Inside the top of each sheet-steel gantry column of a glue dispenser, 31 x 112 mm inside with 1.5 mm bend radii, a seat must carry one end of the cross beam. The beam's 4.5 mm flange lies on it. The column's inner wall turns away under the beam, 8.5 mm below the flange, so the seat has walls only at the front, rear and outside. Measured back from the column's middle, the beam has M6 screws at 24 and 48 mm, a 5 mm dowel at 5.5 mm, and a cable way, 15 mm across and 11 mm front to back, at 36 mm. A 3 mm sensor lead in a grommet rises 43.5 mm ahead of the middle in the left column. With the head at the end of its travel, one seat takes about 110 N down, 9 N m tipping the beam forward, and up to 120 N of side thrust shared with the other. Two a machine make 600 a year.

The column's sheet is too thin for threads, so a plate welded across it takes the beam. It is laser cut from 8 mm S235 to 31 x 112 mm, filling the column so that its front, rear and outer edges can be welded to the walls; the inner edge stays free. Its 3 mm corners clear the bends.

Eight millimetres give the M6 screws more than a diameter of thread. They stand towards the rear, where they hold the beam down against the 9 N m. The dowel hole is reamed to 5 mm H7, as a laser-cut hole is too rough and tapered for a press fit, and has a 0.4 mm lead-in; the pressed dowel sets the beam's place and takes side thrust.

The cable way lies between the two screws. A 9 mm hole at the front takes the sensor's lead with its grommet. It is cut in both plates, so left and right are the same piece.

The part in build123d (millimetres):

```python
"""Column head."""

from build123d import *

M6 = 3
EDGE = 0.4
SHELL_T = 1.5
GANTRY_Y = 440
GANTRY_D = 115
COLUMN_W = 34
COLUMN_Y = GANTRY_Y + GANTRY_D / 2
COLUMN_PLATE, COLUMN_PLATE_T = (COLUMN_W - 2 * SHELL_T, GANTRY_D - 2 * SHELL_T, 3), 8
CORE_SCREW_Y = (521.5, 545.5)
CORE_DOWEL_Y = 503
CORE_SLOT = (15, 11)
LEAD_HOLE_Y = 454
LEAD_HOLE_D = 9
CORE_SLOT_Y = sum(CORE_SCREW_Y) / 2
PIN = 5
CUT = Mode.SUBTRACT

with BuildPart() as head:
    with BuildSketch():
        RectangleRounded(*COLUMN_PLATE)
        with Locations((0, CORE_SLOT_Y - COLUMN_Y)):
            SlotOverall(*CORE_SLOT, mode=CUT)
        with Locations((0, LEAD_HOLE_Y - COLUMN_Y)):
            Circle(LEAD_HOLE_D / 2, mode=CUT)
    extrude(amount=COLUMN_PLATE_T)
    with Locations(*[(0, y - COLUMN_Y) for y in CORE_SCREW_Y]):
        Hole(M6, COLUMN_PLATE_T)
    with Locations((0, CORE_DOWEL_Y - COLUMN_Y, COLUMN_PLATE_T)):
        CounterSinkHole(PIN / 2, PIN / 2 + EDGE, COLUMN_PLATE_T, 90)

result = head.part
```
